A crane's column turns 25 degrees each way and then has to hit something solid. A tongue on the column's base does the hitting; please design the stop, one for each end of the range.

The stop stands on a flat steel seat. Measured from that seat and from the slewing axis, the tongue is 19 mm thick with its underside 108 mm up, and it reaches out to 190 mm. Its sides are straight and parallel to its centre line. The rest of the base turns at the same height, sweeps out to 168 mm and has to pass the stop. The slewing drive's round housing, 158 mm in radius and 90 mm high, stands still and must not be touched. There is free seat for 65 mm behind the stop's face.

The drive can push with 1,950 N·m before its relief valve opens. The stop stands in the open. 120 a year.

At 180 mm from the axis, 1,950 N·m becomes 10.8 kN, and it arrives about 117 mm above the seat. The stop is therefore an upright cantilever, and its foot decides the size.

I cut it from 15.88 mm S355 with the plate lying along the push. A 60 mm foot, welded to the seat, has a modulus of 9,500 mm³, so the 1.27 kN·m there makes about 133 MPa. Towards the top the bending falls off, and the back edge slopes in to 30 mm.

The front edge is square to the seat, so it meets the tongue's side flat. The stop is 126 mm high and catches 18 of the tongue's 19 mm. Centred at 180 mm, it stays inside the tongue's reach, at least 14 mm clear of the housing and 4 mm clear of the rest of the base as that sweeps by.

Turned round, the same piece serves the other end of the range.

CAD program (build123d, mm):

```python
"""Slew stop. z = 0 is the seat, x = 0 the edge that meets the tongue, and y = 0 the plate's middle, 180 mm from the slewing axis."""

import math
from build123d import *

def sin(angle):
    return math.sin(math.radians(angle))


def tan(angle):
    return math.tan(math.radians(angle))


T16 = 15.88
T19 = 19.05
FLAT = Plane.XY
SIDE = Plane.XZ
SLEW_TOP = 108
SLEW_STOP = [(0, 0), (60, 0), (30, SLEW_TOP + T19 - 1, 5), (0, SLEW_TOP + T19 - 1)]


def rounded(points):
    """The face inside corners (x, y) or (x, y, radius)."""
    turns, edges = [], []
    for a, b, c in zip(points[-1:] + points[:-1], points, points[1:] + points[:1]):
        corner, r = Vector(*b[:2]), b[2] if len(b) > 2 else 0
        u, v = ((Vector(*near[:2]) - corner).normalized() for near in (a, c))
        half = u.get_angle(v) / 2
        turns.append((corner + u * r / tan(half), corner + (u + v).normalized() * (r / sin(half) - r), corner + v * r / tan(half)) if r else (corner,))
    for turn, after in zip(turns, turns[1:] + turns[:1]):
        edges += [Edge.make_three_point_arc(*turn)] if len(turn) == 3 else []
        edges.append(Edge.make_line(turn[-1], after[0]))
    return Face(Wire(edges))


def sheet(outline, t, plane=FLAT):
    extrude(plane * rounded(outline), t / 2, both=True)


with BuildPart() as part:
    sheet(SLEW_STOP, T16, SIDE)

result = part.part
```
